Neighbouring 480 V terminals of a circuit breaker need an insulating guard on each end of each pole. Datum: x forward from the rail's face, y sideways from the pole's middle, z outward from the case's end.

- The pole is 17.8 mm wide; its end is free from x 0 to 43.
- The wire enters at x 15.6 to 22.9, 8 mm wide. Hot gas leaves at x 0.4 to 6.9 and must stay off it.
- Both case sides are rebated 1.1 mm down to z −4.4. Grooves 2.1 mm deep lie at z −4.4 to −2.3, reached at x 0 to 5 and 39 to 43 after a 6 mm push to the rear.
- A catch pocket lies at x 37.8 to 40.05, y ±2.8, 0.55 mm deep.
- A flap hinges at x 43.4, z −1.2, on 1.7 mm stubs reaching y ±5.55; its knuckle fills y ±4.25.

Free room: z up to 22, x up to 50. Yearly need: 600,000.

The guard must insulate and also snap into the case, so I choose unfilled flame-retardant PA6, injection moulded.

Its side walls rise 15.5 mm beyond the case. They are 1.6 mm thick at the foot and about 1.0 mm at the top. A rib at x 9.4 to 10.7, 2.3 mm high in the middle, stands between the gas vents and the wire. The floor's opening is 17.5 x 11.2 mm, clear of the wire's way in.

Skirts 1 mm thick fill the case's rebates, and inward tongues run in the grooves. The tongues are undercut, so the mould needs slides.

To hold the guard after its 6 mm push, a slit in the floor frees a tongue 7.5 mm long and 5 mm wide with a 0.45 mm barb. Bending it that far strains the root by about 1.5 x 1.3 x 0.45 / 7.5² = 1.6 %.

Two tabs at the front carry the flap's stubs in slots.

The part in build123d (millimetres):

```python
"""Barrier. Stands on the end of the case, Z outward."""

from build123d import *

PITCH = 17.8
HEIGHT = 121
DRAFT = 0.6
PLAY = 0.1
SIDE = PITCH / 2
SHOULDER = 43
END = 45
SKIRT, GROOVE, TONGUE = 4.3, 2.4, 1
BARRIER_H, BARRIER_WALL = HEIGHT / 2 - END, 1.3
RUNNERS = [(0, 5), (39, SHOULDER + PLAY)]  # the tongues that run in the case's grooves
TAB_FRONT, TAB_GAP, CATCH_AT = 45, 4.35, 38
HINGE = Vector(43.4, 43.8)
STUB_R = 0.85
CUT = Mode.SUBTRACT


def field(x0, x1, y0, y1, radius=0, mode=Mode.ADD):
    """Sketches a rectangle by its edges."""
    outline([(x0, y0, radius), (x1, y0, radius), (x1, y1, radius), (x0, y1, radius)], mode)


def outline(corners, mode=Mode.ADD):
    """Sketches a polygon; a third number rounds that corner."""
    face = Face(Wire.make_polygon([corner[:2] for corner in map(tuple, corners)]))
    for x, y, *radius in corners:
        if any(radius):
            face = face.fillet_2d(radius[0], [face.vertices().sort_by_distance((x, y))[0]])
    add(face if face.normal_at().Z > 0 else -face, mode=mode)


def block(x0, x1, y0, y1, z0, z1, mode=Mode.ADD):
    low = Vector(min(x0, x1), min(y0, y1), min(z0, z1))
    add(Solid.make_box(abs(x1 - x0), abs(y1 - y0), abs(z1 - z0), Plane(low)), mode=mode)


def drafted(amount, mode=Mode.ADD, sketch=None):
    """Extrudes the last sketch along Z, its sides leaning in by the draft."""
    prisms = extrude(sketch, amount, dir=(0, 0, 1), mode=Mode.PRIVATE).solids()
    box = prisms[0].bounding_box()
    root = Plane(box.min) if amount > 0 else Plane(box.max, z_dir=(0, 0, -1))
    add([prism.draft(prism.faces().filter_by(Axis.Z, reverse=True), root, DRAFT) for prism in prisms], mode=mode)


inside, front = SIDE - 0.3 - BARRIER_WALL, SHOULDER - 0.3
with BuildPart() as barrier:
    with BuildSketch():  # side wall, front wall, two ribs and rear lip
        field(0, front, inside, SIDE - 0.3)
        field(0, 1.3, 4.2, inside)
        corner = front - BARRIER_WALL
        outline([(corner - 3, inside), (corner, inside, 2.5), (corner, inside - 3), (front, inside - 3), (front, SIDE - 0.3), (corner - 3, SIDE - 0.3)])
        for x in (9.4, 30.6, corner):
            field(x, x + BARRIER_WALL, -1, inside)
    drafted(BARRIER_H)
    for x, notch in ((20.5, [(-2, 2.3), (4.2, 2.3, 2), (inside + 0.15, BARRIER_H)]), (50, [(-2, 2.5), (3.4, 2.5, 0.8), (inside - 0.2, 10.4), (inside, BARRIER_H)])):
        with BuildSketch(Plane.YZ.offset(x)):
            outline([*notch, (-2, BARRIER_H)])
        extrude(amount=12, both=True, mode=CUT)
    for x1, top in ((39, 7.7), (front, 1.8)):  # raised side panel
        with BuildSketch():
            field(0, x1, inside + 0.5, SIDE)
        drafted(top)
    with BuildSketch():  # floor, with the wire's opening and a snap tongue
        field(10, front - 0.5, -1, inside + 0.5)
        field(12.5, 30, -5.6, 5.6, 2.5, CUT)
        field(32.5, 41, 2.5, 3.5, mode=CUT)
        field(40, 41, -1, 3.5, mode=CUT)
    extrude(amount=BARRIER_WALL)
    with BuildSketch(Plane.XZ):  # barb
        outline([(CATCH_AT, 0), (CATCH_AT + 1.4, -0.45), (CATCH_AT + 2, -0.45), (CATCH_AT + 2, 0)])
    extrude(amount=-2.5)
    with BuildSketch():  # skirt
        field(0, SHOULDER + 1, SIDE - TONGUE, SIDE)
    drafted(-SKIRT)
    for x0, x1 in RUNNERS:
        block(x0, x1, SIDE - 2 * TONGUE, SIDE - 0.5, -SKIRT, -GROOVE)
    with BuildSketch(Plane.XZ.offset(-TAB_GAP)):  # tab
        outline([(front - 0.5, 0), (SHOULDER + PLAY, 0), (SHOULDER + PLAY, -SKIRT), (TAB_FRONT, -SKIRT, 0.8), (TAB_FRONT + 0.05, 0),
                 (TAB_FRONT, BARRIER_WALL, 0.6), (front - 0.5, BARRIER_WALL)])
    extrude(amount=TAB_GAP - SIDE)
    block(SHOULDER, 46, SIDE - 2 * TONGUE, SIDE - TONGUE + 0.05, -GROOVE, 0, CUT)  # its slot
    block(SHOULDER, HINGE.X + STUB_R + 0.05, TAB_GAP, TAB_GAP + 1.4, -SKIRT, HINGE.Y + STUB_R + PLAY - END, CUT)  # for the flap's stub
    block(41.5, SHOULDER, -1, TAB_GAP, 0, 0.6, CUT)  # room for the flap's knuckle
    split(bisect_by=Plane.XZ, keep=Keep.BOTTOM)
    mirror(about=Plane.XZ)

result = barrier.part
```
